A cable harness, Ø44 in a fabric sleeve, leaves a robot's cast column through a window and bends sideways over one corner of it. As the column turns ±170° the harness twists and would chafe on the cast edge; this part keeps it off. It mounts on the flat face beside the window, on two M6 threads 24 mm apart. From the midpoint between them, with the threads on a level line, the corner's rounded peak is 9 mm to the left and 26 mm down. The window's edges fall away from it at 20° to the left and 29° to the right. A rim stands on the face 40 mm above the line. The load is only the harness leaning on it, among shop dust and splash, and 300 are needed each year.

Only one corner needs cover, and the face is flat, so a flat plate does the job. It is laser-cut from 4 mm S235, deburred, rounded along its edges and painted, with no fold.

The body is 50 × 28 mm round the two 6.6 mm screw holes. From its left end a 20 mm wide leg runs down to 36 mm below the screw line. There it overhangs the window's edge by about 10 mm at the peak and 5 mm at its left side, so the harness bears on the plate before it can touch the casting.

All corners of the outline are rounded to 4 mm. The sleeve rubs on the leg's end and sides, and deburring alone breaks an edge by only a few tenths of a millimetre, so it would chafe the twisting sleeve much as the casting does. The plate's front and back edges are therefore rounded to 1.5 mm, ahead of painting, which leaves 1 mm of flat between them. The rounding runs round the whole outline, so that the cutter makes one unbroken pass on each side. The plate reaches 14 mm above the screws, well short of the rim.

The part in FreeCAD (millimetres):

```python
"""Harness guard."""

import FreeCAD as App
import Part
from FreeCAD import Vector

CLEAR = {3: 3.4, 4: 4.5, 5: 5.5, 6: 6.6, 8: 9, 10: 11, 12: 13.5, 16: 17.5, 20: 22}
GUARD_SCREWS = [(-12, 0), (12, 0)]
SHEET_T = 4

points = [(-25, 14), (-25, -36), (-5, -36), (-5, -14), (25, -14), (25, 14)]
profile = Part.makePolygon([Vector(x, y, 0) for x, y in points + points[:1]])
part = Part.Face(profile).extrude(Vector(0, 0, SHEET_T))

corners = [e for e in part.Edges if abs(e.CenterOfMass.z - SHEET_T / 2) < 0.1]
part = part.makeFillet(4, corners)

rims = [e for e in part.Edges if abs(e.CenterOfMass.z - SHEET_T / 2) > 0.1]
part = part.makeFillet(1.5, rims)  # the harness twists on the leg's edges

for x, y in GUARD_SCREWS:
    part = part.cut(Part.makeCylinder(CLEAR[6] / 2, SHEET_T + 2, Vector(x, y, -1)))

result = part
Part.show(result)
```
